At the bow of our underwater vehicle a cross tube ties two curved side shells together. We need the piece between each tube end and its shell.

Take the tube's axis as datum. The tube is 32 mm outside with a 1.5 mm wall. The shell is 8 mm polypropylene, 152 mm in inside radius; its axis runs square to the tube, 67.9 mm below it. The tube's end is cut to a radius of 150.5 mm about that same axis, which leaves 1.5 mm to the shell. Where the tube's axis meets it, the shell has a 16 mm hole for the spigot of a collar outside, which guides the screw. Two 6.6 mm holes for the collar's pegs lie 15 mm either side of it, along the shell's axis.

An M6 screw on the tube's axis draws shell and tube together with about 1.25 kN, for years, and polypropylene creeps. The piece must also keep the tube from shifting on the shell. It works in sea water down to 60 m. We need two a year.

The tube's bare end has π × 30.5 × 1.5 = 144 mm², of which about 18 mm² lie over the two peg holes. On the rest it would press with 1,250 N over 126 mm², or 9.9 MPa, which is a lot for polypropylene under lasting load. A floor fills the 1.5 mm gap. If the load spreads through it at 45°, the ring of contact grows to about 4.5 mm wide, or 431 mm² less about 50 mm² over the holes, and the pressure falls to about 3.3 MPa.

Round the floor stands a rim 44 mm across and 4 mm thick, so it laps the tube by 2.5 mm and keeps it in place on the seat. Its 32.4 mm bore leaves the tube 0.4 mm of play. The screw passes through a 6.6 mm hole. It also has to keep seat and tube from sliding on the shell, which slopes by about 27° there, too steep to trust to friction between plastics; the collar's spigot backs it.

Because the tube meets the shell well above the shell's axis, the surface falls away by 22 mm across the seat. No flat washer follows that. For two pieces I print the shape in PA12, which is solid when sintered and doesn't corrode.

CAD program (OpenSCAD, mm):

```openscad
// Front seat.

$fn = 360;

CLEAR_6 = 6.6;  // clearance hole
SHELL_R = 160;
SHELL_T = 8;
SHELL_INSIDE = SHELL_R - SHELL_T;
SHELL_LOW = -24;
SHELL_Z = SHELL_R * sin(-SHELL_LOW);
FRONT_Z = 133;
PRINT_PLAY = 0.4;
TUBE_D = 32;
TUBE_SEAT_D = 44;
TUBE_SEAT_T = 4;
TUBE_SEAT_FLOOR = 1.5;
TUBE_END_R = SHELL_INSIDE - TUBE_SEAT_FLOOR;

// A cylinder on the y axis, from the origin out past the shell.
module rod(d) {
    rotate([-90, 0, 0])
        cylinder(d = d, h = SHELL_R);
}

// A cylinder on the axis of the shell.
module along_shell(r) {
    translate([0, 0, SHELL_Z - FRONT_Z])
        rotate([0, 90, 0])
            cylinder(r = r, h = 2 * TUBE_SEAT_D, center = true);
}

difference() {
    intersection() {
        rod(TUBE_SEAT_D);
        along_shell(SHELL_INSIDE);
    }
    along_shell(SHELL_INSIDE - TUBE_SEAT_T);

    // Socket for the tube, down to the seat's floor
    intersection() {
        rod(TUBE_D + PRINT_PLAY);
        along_shell(TUBE_END_R);
    }

    rod(CLEAR_6);
}
```
